A pen holder has to be joined to the small ball-rail slide that lifts it in a plotter, and the same piece should cover the lift's pulley from the front. From one origin, y up: the slide offers four M3 threads on 15 x 10 mm centred at (0, 16), the holder two M3 threads at (±7, -6), and the fixed pulley, 13 mm across, is centred at (0, 68) and ends 2 mm behind the piece while the slide travels 3.5 mm up and 11.5 mm down. Users push pens in with 30 N, acting 25 mm in front of the holder's mounting face; the motor lifts this weight at every stroke, and 2,000 a year are needed.

Each gram here is lifted at every stroke, so I use 2 mm 6061-T6, cut flat by laser with no further machining.

The plate is 46 x 102 mm, from y = -13 to 89. At the bottom of its travel the top edge stands at 77.5, still 3 mm above the pulley's rim at 74.5.

The push on the pen bends it between holder and slide: 30 x 26 = 780 N mm. Across the plate, less two 3.4 mm holes, the section modulus is 39.2 x 2² / 6 = 26 mm³, which gives 30 MPa. That is far below what the alloy yields at.

All six holes are 3.4 mm clearance for M3. They need no jig, because the holder's small shift doesn't matter to the writing. The upper corners are cut off by 5 mm and all corners are rounded, since hands come near. It is tumbled and anodised black.

The model, in OpenSCAD:

```openscad
// Pen plate.

$fn = 96;

CLEAR = 3.4;
PLATE_R = 2;
BLOCK_Y = 16;
BLOCK_HOLES = [15, 10];
PEN_PLATE_W = 46;
PEN_PLATE_H = 102;
PEN_PLATE_T = 2;
PEN_PLATE_Y = -13;
PEN_PLATE_CORNER = 5;
CLAMP_H = 14;
CLAMP_SCREWS = 14;

module outline() {
    w = PEN_PLATE_W / 2;
    top = PEN_PLATE_Y + PEN_PLATE_H;
    offset(r = PLATE_R) offset(delta = -PLATE_R)
        polygon([
            [-w, PEN_PLATE_Y],
            [w, PEN_PLATE_Y],
            [w, top - PEN_PLATE_CORNER],
            [w - PEN_PLATE_CORNER, top],
            [-w + PEN_PLATE_CORNER, top],
            [-w, top - PEN_PLATE_CORNER]
        ]);
}

module plate() {
    linear_extrude(PEN_PLATE_T)
        difference() {
            outline();
            for (x = [-1, 1], y = [-1, 1])
                translate([x * BLOCK_HOLES[0] / 2, BLOCK_Y + y * BLOCK_HOLES[1] / 2])
                    circle(d = CLEAR);
            for (x = [-1, 1])
                translate([x * CLAMP_SCREWS / 2, PEN_PLATE_Y + CLAMP_H / 2])
                    circle(d = CLEAR);
        }
}

plate();
```
